The lowest edge of a factory robot's body meets boots, pallets and trolleys first. A separate part protects it there and marks it for people on foot. It must be replaceable alone.

Datum: the robot's middle, along its side.
- The body side is flat from the wheel opening's rim, at 106 mm, to 815 mm. There it turns inward by 45 degrees and runs 60 mm along and 60 mm in to the end wall.
- Cover from 30 to 80 mm above the floor. Windows begin above that.
- The body has 4.5 mm holes at 160, 480 and 790 mm, 55 mm above the floor, reachable from inside.
- At most 3 mm may be added to the side.
- Left-hand and right-hand places are both needed; 300 a year in all.

A strip of 2 mm DC01, laser-cut and bent once, follows the side and the cut-off corner. It is thicker than a thin body panel, since it takes the scrapes, and stays within the 3 mm allowed. Orange powder coat makes the edge visible.

Screw heads outside would catch on pallets. Three M4 studs are pressed into 4 mm holes instead, and their nuts sit inside the body, so the face stays smooth and the strip can still be changed.

The holes lie on the middle of the 50 mm height. Turned over, the same piece therefore fits the other hand, and one drawing covers both. The bent end stops 1.4 mm short of the corner's far edge, so its outer edge stands only 0.4 mm past the end wall.

CAD program (build123d, mm):

```python
"""Skirt. Lies on a side and its corner; turned over, it fits the other hand. z = 0 is its middle."""

from build123d import *

SKIN = 1.5
SHEET = 2
STUD_HOLE = {3: 3, 4: 4}
LENGTH = 1750
WIDTH = 900
CORNER = 60
END, SIDE = LENGTH / 2, WIDTH / 2
GROUND_GAP, SKIRT_TOP = 30, 80
ARCH_W = 190
ARCH_RIM = 11
SKIRT_STUD_X = (160, 480, 790)
CUT = Mode.SUBTRACT


def across(axis, a, b, frame):
    low, high = sorted((a, b))
    plane = {"x": Plane.YZ.offset(low), "y": Plane.XZ.offset(-high), "z": Plane.XY.offset(low)}[axis]
    return Plane(frame * plane.location) if frame else plane, high - low


def outline(plane, corners):
    """A closed sketch; a corner (u, v, r) is rounded."""
    with BuildSketch(plane) as sketch:
        Polygon(*[c[:2] for c in corners], align=None)
        for u, v, r in (c for c in corners if len(c) > 2):
            fillet(sketch.vertices().sort_by_distance((u, v, 0))[0], r)
    return sketch.sketch


def prism(axis, a, b, corners, mode=Mode.ADD, frame=None):
    plane, depth = across(axis, a, b, frame)
    extrude(outline(plane, corners), depth, dir=plane.z_dir, mode=mode)


def boss(axis, a, b, d, at=((0, 0),), mode=Mode.ADD, frame=None):
    plane, depth = across(axis, a, b, frame)
    with BuildSketch(plane) as sketch, Locations(*at):
        Circle(d / 2)
    extrude(sketch.sketch, depth, dir=plane.z_dir, mode=mode)


def holes(axis, a, b, d, at=((0, 0),), frame=None):
    boss(axis, a, b, d, at, CUT, frame)


def bent(axis, a, b, line, t, radius=None, frame=None):
    """A bent strip: line is one face, with sharp corners; the metal lies t to its left (to its right if t is negative)."""
    points, inside = [Vector(*p) for p in line], radius or abs(t)
    ways = [(q - p).normalized() for p, q in zip(points, points[1:])]
    face, back = [], []
    for p, before, after in zip(points, ways[:1] + ways, ways + ways[-1:]):
        q = p + Vector(-before.Y - after.Y, before.X + after.X) * (t / (1 + before.dot(after)))
        turn = before.cross(after).Z * t
        radii = [(), ()] if abs(turn) < 1e-9 else [(inside + abs(t),), (inside,)][:: 1 if turn > 0 else -1]
        face.append((p.X, p.Y, *radii[0]))
        back.append((q.X, q.Y, *radii[1]))
    prism(axis, a, b, face + back[::-1], frame=frame)


FOLD = 2 * SKIN  # the bend's inside radius, equal to the outer radius of the body's corner

run, h = CORNER - 1, SKIRT_TOP - GROUND_GAP
with BuildPart() as part:
    bent("z", -h / 2, h / 2, [(ARCH_W / 2 + ARCH_RIM, -SIDE), (END - CORNER, -SIDE), (END - CORNER + run, run - SIDE)], -SHEET, FOLD)
    holes("y", -SIDE - SHEET, -SIDE, STUD_HOLE[4], [(x, 0) for x in SKIRT_STUD_X])

result = part.part
```
